- Left half of the hollow outer segment of a clear, life-size robot finger. Two in each hand, 100 a year.
- Datum: the middle joint's axis, in the plane where the halves meet; x to the tip, y to the pad.
- The right half has this outline in that plane (back / pad): −9.5 / 8.8 at x = 3, −11.2 / 6 at 17, −9.8 / 6.2 at 26, −6.8 / 6.8 at 30, and from there rounded off to the tip at 37. It has a 2.05 mm hole at (13.5, −7.6) and a slot as wide at (28, −1), both 2 mm deep.
- The base segment's tongue, 9.5 mm thick with an end radius of 8.7 mm, lies centred between the halves.
- Two steel pins, 2 x 14 mm, centred on the meeting plane: the joint at (0, 0) and a link's pin at (−4.2, −0.3).
- The segment swings from 46° to 91° against the base segment, and on to 94° when it is bent by hand to its stop.
- 10 N on the pad at x = 33.
- Seen from all sides, so it should read as a fingertip.

The link's pin holds the push at a lever of about 3.9 mm: 10 × 33 / 3.9 is 85 N, shared by two ears. This half's ear starts 5 mm from the meeting plane, 0.25 mm clear of the tongue, and is solid round the joint. Each pin enters it by 2 mm. The joint's pin carries the push too, about 95 N or 47 N an ear, so the resin sees up to 47 / (2 × 2), about 12 MPa. The 2.1 mm holes are blind and leave 0.3 mm beyond the pin's end; once the halves are glued, the pins can't get out.

A mould doesn't pay at 100 a year, so it is printed in clear resin and polished. It lies with its outside up, which keeps support marks in the hollow, on the meeting face and on the ear's inner face. Both faces are rubbed flat before the halves are glued: the meeting face round its pegs, and the ear's because the tongue runs only 0.25 mm from it. The wall is 1.5 mm, but about 1.1 mm where the back slopes down at x = 28. The back's edge over the tongue, at x = 3.5, thins from about 1.2 mm at the meeting plane to about 0.5 mm where it runs into the ear.

Two pegs, 1.8 mm across and 1.6 mm high, stand on 4.2 mm bosses and set the halves to each other. Three grooves across the pad, two creases on the back and a nail are 0.35 mm deep, so 1.15 mm of wall stays under them, but only about 0.8 mm under the nail at x = 28. The push bends the segment there with only 10 × 5, or 50 N mm.

CAD program (FreeCAD, mm):

```python
"""Finger tip left."""

import math

import FreeCAD as App
import Part
from FreeCAD import Vector

FAR = 60  # reach of a cut that goes right through
LEAD_IN = 0.3
PIN_D = 2
PIN_END = 0.3  # room beyond each end of a pin, which may be 0.5 over its length
RUN = 0.1
PEG_D = 1.8
PEG_H = 1.6
STROKE = 40
OVERRUN = 2.5
NECK_W = 9
SIDE_PLAY = 0.25
SKIN = 1.5
GROOVE_W, GROOVE_DEEP, GROOVE_PITCH = 1, 0.35, 3.5  # ribs of the finger pads
CREASES, CREASE_Y = (16, 19), -4.5  # across the back of a finger, measured from its tip
ANCHOR, ANCHOR_ANGLE = 4.7, 97
CRANK, CRANK_ANGLE = 4.2, -130
CHEEK = NECK_W / 2 + SIDE_PLAY
JOINT_PIN = 14


def oval(x, back, front, half):
    """A row of a digit: place along it, its back and its pad side, half its width."""
    return (x, back, front, -half, half, 2.6, 0)


# index and ring finger
LENGTH, REST, BEND = 28, -3, 46
BASE_END = oval(36.7, -8.7, 8.7, 9.7)
OUTER = (oval(-9, -9, 9, 9.8), oval(3, -9.5, 8.8, 10), oval(17, -11.2, 6, 9.7), oval(26, -9.8, 6.2, 8.9), oval(37, -6.8, 6.8, 7.8))
TIP_R = 7


def spline(points, first, last):
    """The cubic spline through the points at parameters 0, 1, 2 and so on, with these derivatives at its ends."""
    count = len(points)
    start, end = points[0] + first * (1 / 3), points[-1] - last * (1 / 3)
    poles = [p * 6 for p in points[1:-1]]
    poles[0] = poles[0] - start * 1.5
    poles[-1] = poles[-1] - end * 1.5
    diagonal = [3.5] + [4.0] * (count - 4) + [3.5]
    for k in range(1, len(poles)):
        poles[k] = poles[k] - poles[k - 1] * (1 / diagonal[k - 1])
        diagonal[k] -= 1 / diagonal[k - 1]
    poles[-1] = poles[-1] * (1 / diagonal[-1])
    for k in reversed(range(len(poles) - 1)):
        poles[k] = (poles[k] - poles[k + 1]) * (1 / diagonal[k])
    curve = Part.BSplineCurve()
    curve.buildFromPolesMultsKnots(
        [points[0], start, *poles, end, points[-1]],
        [4] + [1] * (count - 2) + [4],
        [float(k) for k in range(count)],
        False,
        3,
    )
    return curve


def section(x, y0, y1, z1, n, mid):
    """The upper outline across X: y0 to y1 wide at height mid, up to z1; n is 2 for an ellipse, more for a fuller one."""
    y, half, high = (y0 + y1) / 2, (y1 - y0) / 2, z1 - mid
    fine = []
    for k in range(401):
        t = k * math.pi / 400
        rise = abs(math.sin(t)) ** (2 / n) if 0 < k < 400 else 0
        across = y + half * math.copysign(abs(math.cos(t)) ** (2 / n), math.cos(t))
        fine.append(Vector(x, across, mid + rise * high))
    run = [0.0]
    for a, b in zip(fine, fine[1:]):
        run.append(run[-1] + (b - a).Length)
    points, i = [fine[0]], 0
    for k in range(1, 12):
        s = run[-1] * k / 12
        while run[i + 1] <= s:
            i += 1
        points.append(fine[i] + (fine[i + 1] - fine[i]) * ((s - run[i]) / (run[i + 1] - run[i])))
    points.append(fine[-1])
    way = Vector(0, 0, run[-1] / 12)
    arch = spline(points, way, way * -1)
    return Part.Wire([arch.toShape(), Part.LineSegment(points[-1], points[0]).toShape()])


def rounded(row, depth, how):
    """Rows that close an end: a "dome" or a "barrel" about Z."""
    x, y0, y1, z0, z1, n, mid = row
    y, out = (y0 + y1) / 2, []
    for f in (0.12, 0.2, 0.3, 0.4, 0.5, 0.6, 0.7, 0.8, 0.87, 0.93, 0.97, 0.99, 1):
        out_by = math.sqrt(1 - f * f)
        fz = f if how == "dome" else (1 - out_by**n) ** (1 / n)
        out.append((x + depth * (1 - out_by), y + (y0 - y) * f, y + (y1 - y) * f, mid + (z0 - mid) * fz, mid + (z1 - mid) * fz, n, mid))
    return out


def even(rows, count):
    """Rows at even steps, on curves through the given ones that never overshoot them."""
    steps = [math.hypot(b[0] - a[0], max(abs(v - u) for u, v in zip(a[1:5], b[1:5]))) for a, b in zip(rows, rows[1:])]
    rates = [[(v - u) / h for u, v in zip(a, b)] for a, b, h in zip(rows, rows[1:], steps)]
    slopes = [rates[0], *([2 * p * q / (p + q) if p * q > 0 else 0 for p, q in zip(a, b)] for a, b in zip(rates, rates[1:])), rates[-1]]
    out = []
    for i in range(count):
        s, k = i * sum(steps) / (count - 1), 0
        while k < len(steps) - 1 and s > steps[k]:
            s, k = s - steps[k], k + 1
        t, h = s / steps[k], steps[k]
        out.append([(1 + 2 * t) * (1 - t) ** 2 * a + t * (1 - t) ** 2 * h * p + t * t * (3 - 2 * t) * b + t * t * (t - 1) * h * q for a, b, p, q in zip(rows[k], rows[k + 1], slopes[k], slopes[k + 1])])
    return out


def body(rows, start, end, wall=0.0, count=22):
    """The half above Z = 0 of a smooth solid along X through the rows; with a wall, the room inside it."""
    near = [(rows[max(k - 1, 0)], rows[min(k + 1, len(rows) - 1)]) for k in range(len(rows))]
    rows = [(r[0], *(r[i] + wall * math.hypot(1, (b[i] - a[i]) / (b[0] - a[0])) * (1 if i % 2 else -1) for i in range(1, 5)), *r[5:]) for r, (a, b) in zip(rows, near)]
    for way, how in ((1, start), (-1, end)):
        first, *rest = rows[::way]
        first = (first[0] + way * wall, *first[1:])
        rows = (rounded(first, way * max(how[0] - wall, 1), how[1]) + rest)[::way]
    sink = 0.3 * bool(wall)  # a half's room reaches past the parting
    wires = [section(x, y0, y1, z1, n, mid - sink) for x, y0, y1, z0, z1, n, mid in even(rows, count)]
    return Part.makeLoft(wires, True, False, False, 8)


def polar(r, degrees):
    return complex(r * math.cos(math.radians(degrees)), r * math.sin(math.radians(degrees)))


def angle_of(point):
    return math.degrees(math.atan2(point.imag, point.real))


def reach(centre, radius, other, length):
    """The point at that radius from the centre that a link of that length reaches from the other point."""
    way = other - centre
    turn = math.acos((radius**2 + abs(way) ** 2 - length**2) / (2 * radius * abs(way)))
    return centre + polar(radius, angle_of(way) + math.degrees(turn))


def link_length():
    return round(abs(polar(LENGTH, REST) + polar(CRANK, REST + CRANK_ANGLE) - polar(ANCHOR, ANCHOR_ANGLE)), 2)


def curl(flex):
    """The middle joint's angle from open, for an angle at the knuckle."""
    joint = polar(LENGTH, REST + flex)
    pin = reach(joint, CRANK, polar(ANCHOR, ANCHOR_ANGLE), link_length())
    return angle_of((pin - joint) / polar(1, REST + flex + CRANK_ANGLE))


def full_bend():
    return BEND + curl(STROKE + OVERRUN)


def swing(degrees, radius, high):
    """The room that a round-ended segment takes about its joint, at that angle, to that height each way."""
    a, b = Vector(0, -radius, -high), Vector(FAR, -radius, -high)
    c, d = Vector(FAR, radius, -high), Vector(0, radius, -high)
    outline = Part.Wire([
        Part.LineSegment(a, b).toShape(),
        Part.LineSegment(b, c).toShape(),
        Part.LineSegment(c, d).toShape(),
        Part.Arc(d, Vector(-radius, 0, -high), a).toShape(),
    ])
    slot = Part.Face(outline).extrude(Vector(0, 0, 2 * high))
    return slot.rotated(Vector(0, 0, 0), Vector(0, 0, 1), degrees)


def outer_half(pegs):
    """One side of an outer segment: an ear at the middle joint, a fixed crook, a ribbed pad, a creased back and a nail."""
    barrel, tip, tongue = OUTER[0][2], OUTER[-1][0], BASE_END[2] + 0.4
    start, end = (barrel, "barrel"), (TIP_R, "dome")
    ribs = 3

    room = body(OUTER, start, end, SKIN)
    room = room.cut(Part.makeCylinder(barrel + 1, FAR, Vector(0, 0, CHEEK - 1)))
    for x, y in pegs:
        room = room.cut(Part.makeCylinder((PEG_D + 2.4) / 2, FAR, Vector(x, y, -1)))

    marks = []
    for k in range(ribs):
        x = tip - 8.5 - GROOVE_PITCH * (ribs - 1 - k)
        marks.append(Part.makeBox(GROOVE_W, FAR, FAR, Vector(x - GROOVE_W / 2, -2, -0.2)))
    for x in CREASES:
        marks.append(Part.makeBox(GROOVE_W, FAR, FAR, Vector(tip - x - GROOVE_W / 2, CREASE_Y - FAR, -0.2)))
    nail = Part.makeBox(10.5, FAR, 5.2, Vector(tip - 8 - 10.5 / 2, -3.2 - FAR, -0.2))
    corners = [e for e in nail.Edges if e.BoundBox.YLength > FAR / 2 and e.CenterOfMass.z > 4]
    marks.append(nail.makeFillet(4, corners))
    marks = Part.makeCompound(marks).cut(body(OUTER, start, end, GROOVE_DEEP))

    half = body(OUTER, start, end).cut(marks).cut(room)

    # room for the base segment's tongue
    high = CHEEK + SIDE_PLAY
    gap = swing(180 - full_bend(), tongue, high)
    gap = gap.fuse(Part.makeBox(FAR, FAR, 2 * high, Vector(3.5 - FAR, -FAR / 2, -high))).removeSplitter()
    half = half.cut(gap)

    for pin in (0j, polar(CRANK, CRANK_ANGLE - BEND)):
        half = half.cut(Part.makeCylinder((PIN_D + RUN) / 2, JOINT_PIN / 2 + PIN_END, Vector(pin.real, pin.imag, 0)))
    return half


pegs = [(OUTER[0][2] + 4.5, OUTER[2][1] + 3.6), (OUTER[-1][0] - 9, -1)]
half = outer_half(pegs)

piece = half.mirror(Vector(0, 0, 0), Vector(0, 0, 1))
for x, y in pegs:
    peg = Part.makeCylinder(PEG_D / 2, PEG_H - LEAD_IN, Vector(x, y, 0))
    point = Part.makeCone(PEG_D / 2, PEG_D / 2 - LEAD_IN, LEAD_IN, Vector(x, y, PEG_H - LEAD_IN))
    piece = piece.fuse(peg.fuse(point))

result = piece.removeSplitter()
Part.show(result)
```
